Please draw the cover for a vacuum filter on a crane's column. Everything is centred on the can's axis.

The cover lands on a steel ring, 148 mm outside and 120 mm inside, with four M5 threads on a 67 mm radius, 90 degrees apart. A rubber gasket, 120 mm outside and 104 mm inside, is glued under the cover and seals on the can's edge. The air comes in from above through a stainless stub of 45 mm outside diameter in the middle, which must be fixed airtight and carries the hose.

There is up to 40 kPa of vacuum below. The cover comes off whenever the element is changed, and it must stay flat enough to seal again. The room is damp. Yearly need: 60.

The vacuum presses on a 120 mm circle with 0.04 MPa × 11,300 mm² = 450 N. A 3 mm plate held at that edge sees about 20 MPa, and perhaps twice that round the hole in its middle. That is far below the yield of 304 stainless steel, so the plate springs back flat, and a pressed rim or ribs would add nothing.

So it is a plain disc, cut by laser. It is 148 mm across, flush with the ring, with no edge to catch a sleeve or hold dirt. Four 5.5 mm holes on the 67 mm radius let the M5 screws drop in without lining up exactly. The middle hole is 45.25 mm, a close fit on the stub, which leaves little gap for an airtight weld. In only 3 mm of plate the stub can still lean by about 3 degrees, so it is set upright with a square before it is tacked. Stainless steel suits both the weld and the damp.

The part in build123d (millimetres):

```python
"""Filter lid."""

import math
from build123d import *

HOSE_BORE = 45
FILTER_LID_D = 148
FILTER_LID_T = 3
FILTER_M = 5
FILTER_BOLT_R = 67
CLEAR = {4: 4.5, 5: 5.5, 6: 6.6, 8: 9, 10: 11, 12: 13.5, 16: 17.5}


def polar(r, angle):
    return (r * math.cos(math.radians(angle)), r * math.sin(math.radians(angle)))


def ring(r, count, start=0):
    return [polar(r, start + 360 * k / count) for k in range(count)]


STUB_HOLE = HOSE_BORE + 0.25
FILTER_BOLTS = ring(FILTER_BOLT_R, 4, 45)
d = FILTER_LID_D
bore = STUB_HOLE
thickness = FILTER_LID_T
bolts = FILTER_BOLTS
m = FILTER_M
bore_at = (0, 0)

with BuildPart() as plate:
    with BuildSketch():
        Circle(d / 2)
        with Locations(bore_at):
            Circle(bore / 2, mode=Mode.SUBTRACT)
        with Locations(*bolts):
            Circle(CLEAR[m] / 2, mode=Mode.SUBTRACT)
    extrude(amount=thickness)

result = plate.part
```
